We need the top plate of a twin-wheel caster fork. Distances are from the swivel axis; heights from the floor.

- A swivel pin stands in it: 80.08 mm spigot, pressed in, with a 90 mm collar above that has a 1.5 mm corner radius. The pin is also welded below.
- Two side plates, 15 thick and 186 apart inside, are welded underneath. Their top edges are at height 315 and run from 178 behind the axis to 68 in front.
- The wheels' tops are at height 300, the fixed bearing housing's underside at 343.
- As it swings, the plate must stay within a radius of 240.
- Load: 41 kN upward through the wheel axle, 150 behind the axis.
- Wet, dusty floor.
- 240 a year.

Between wheels and housing there are 43 mm. A 25 mm plate leaves 15 mm over the wheels and 3 mm under the housing. Each side plate brings 20.6 kN at 100.5 mm from the pin, so 2.07 kN m bends the section through the pin's hole. With 190 mm of steel left there, that is 105 MPa. The wheels' offset adds up to about 80 MPa of twist there. S355 bears both and welds well.

The outline is a laser-cut rectangle of 270 x 236 mm with 10 mm corners. It stands 10 mm outside the side plates and 12 mm past their ends, which gives the fillet welds a land all round. Its farthest corner swings at under 224 mm.

The pin's seat is bored to 80 H7 after the side plates are welded, as their heat would distort it. A 2 mm chamfer clears the collar's radius, so the collar sits down flat.

CAD program (CadQuery, mm):

```python
"""Fork crown. The origin lies on the swivel axis, at the plate's underside, 315 above the floor; +x points to the front."""

import cadquery as cq

CASTER_HUB_L = 90
AXLE_SHIM = (62, 3)
CROWN_T = 25
CROWN_X = (-190, 80)
CHEEK_T = 15
CHEEK_LAND = 10
KINGPIN_SEAT = 80
KINGPIN_EDGE = 2
CHEEK_IN = CASTER_HUB_L + AXLE_SHIM[1]  # shim rings, chosen to suit, fill the fork as it is welded
CHEEK_OUT = CHEEK_IN + CHEEK_T


crown = (
    cq.Workplane("XY", origin=(CROWN_X[0], 0, 0))
    .box(CROWN_X[1] - CROWN_X[0], 2 * (CHEEK_OUT + CHEEK_LAND), CROWN_T, centered=(False, True, False))
    .edges("|Z")
    .fillet(10)
    .faces(">Z")
    .workplane(origin=(0, 0, 0))
    .hole(KINGPIN_SEAT)  # H7
    .edges(cq.selectors.RadiusNthSelector(-1))
    .chamfer(KINGPIN_EDGE)
)

result = crown
```
